Needed: the rear closure of a steel drawer tray, 3,000 a year, used indoors.

The tray is a folded U, and its floor's top face and rear edge are your datum. Its sides are 404.8 mm apart inside and 114.5 mm high, with an inside bend radius of 1.5 mm at the floor. Nuts on the sides reach to 28 mm in front of the rear edge. Nothing may stand out behind that edge.

The closure does more than keep the contents in. When the drawer is fully open, its slides bear on the sides between 10 and 135 mm in front of the rear edge. They carry about 30 kg there, plus a 250 N sideways knock at the drawer's front. The sides must not spread or lean under that. Keep the face toward the contents smooth, as leads get dragged across it.

The sides need a tie within the stretch where the slides bear, so the wall's front face stands 18 mm in front of the rear edge. That is also 10 mm behind the nuts.

It is 1.5 mm S235, laser cut, 404.8 mm wide and as high as the sides. Three 18 mm flanges, one on the floor and one on each side, turn backward and end flush with the tray. The contents then meet a plain face, and a spot welder's electrodes can reach both sides of every flange from behind.

The flanges stop 3.5 mm short of the lower corners, which separates the bends and clears the tray's own radius. The top edge stays flat. The wall is welded in before powder coating.

The part in FreeCAD (millimetres):

```python
"""Rear wall, placed as in the drawer: y runs backward and z up.

The tray's rear edge is at y = 428 and its floor's top face at z = 5.5; x = 0 is midway between its sides.
"""

import FreeCAD as App
import Part
from FreeCAD import Vector

THICK = 2  # sheet of the sleeve, the housing that the drawer slides in
THIN = 1.5  # sheet of the tray and the rear wall
RELIEF = 0.5  # corner notches reach this far past a bend
SLEEVE_W = 438
INSIDE_W = SLEEVE_W - 2 * THICK
SLIDE_W = 12.7
SIDE_ROOM = SLIDE_W + 0.4  # between sleeve and tray: a slide, and room for the coat and the bends' scatter
TRAY_W = INSIDE_W - 2 * SIDE_ROOM
TRAY_Z, TRAY_TOP = 4, 120  # the floor's underside and the sides' top edge
REAR_Y = 410  # the rear wall's inner face
TRAY_FLANGE = 18  # weld flanges
TRAY_END = REAR_Y + TRAY_FLANGE


def bend_clear(t):
    """From the outside corner of a bend to the end of its notch."""
    return 2 * t + RELIEF


x, floor, clear = TRAY_W / 2 - THIN, TRAY_Z + THIN, bend_clear(THIN)
outer = 2 * THIN  # bend radii
inner = outer - THIN


def bend_arc(start, end, centre, radius):
    """Quarter circle from start to end."""
    middle = (start - centre) + (end - centre)
    middle.normalize()
    return Part.Arc(start, centre + middle * radius, end).toShape()


def bent_section(points, centre):
    """Face of a sheet with one bend; its arcs follow the second and the sixth point."""
    edges = []
    for i, start in enumerate(points):
        end = points[(i + 1) % len(points)]
        if i == 1:
            edges.append(bend_arc(start, end, centre, outer))
        elif i == 5:
            edges.append(bend_arc(start, end, centre, inner))
        else:
            edges.append(Part.LineSegment(start, end).toShape())
    return Part.Face(Part.Wire(edges))


# side flanges
z = floor + clear
half = bent_section(
    [
        Vector(0, REAR_Y, z),
        Vector(x - outer, REAR_Y, z),
        Vector(x, REAR_Y + outer, z),
        Vector(x, TRAY_END, z),
        Vector(x - THIN, TRAY_END, z),
        Vector(x - THIN, REAR_Y + outer, z),
        Vector(x - outer, REAR_Y + THIN, z),
        Vector(0, REAR_Y + THIN, z),
    ],
    Vector(x - outer, REAR_Y + outer, z),
).extrude(Vector(0, 0, TRAY_TOP - floor - clear))
wall = half.fuse(half.mirror(Vector(0, 0, 0), Vector(1, 0, 0)))

# bottom flange
left = clear - x
bottom = bent_section(
    [
        Vector(left, REAR_Y, floor + clear),
        Vector(left, REAR_Y, floor + outer),
        Vector(left, REAR_Y + outer, floor),
        Vector(left, TRAY_END, floor),
        Vector(left, TRAY_END, floor + THIN),
        Vector(left, REAR_Y + outer, floor + THIN),
        Vector(left, REAR_Y + THIN, floor + outer),
        Vector(left, REAR_Y + THIN, floor + clear),
    ],
    Vector(left, REAR_Y + outer, floor + outer),
).extrude(Vector(2 * (x - clear), 0, 0))

result = wall.fuse(bottom).removeSplitter()
Part.show(result)
```
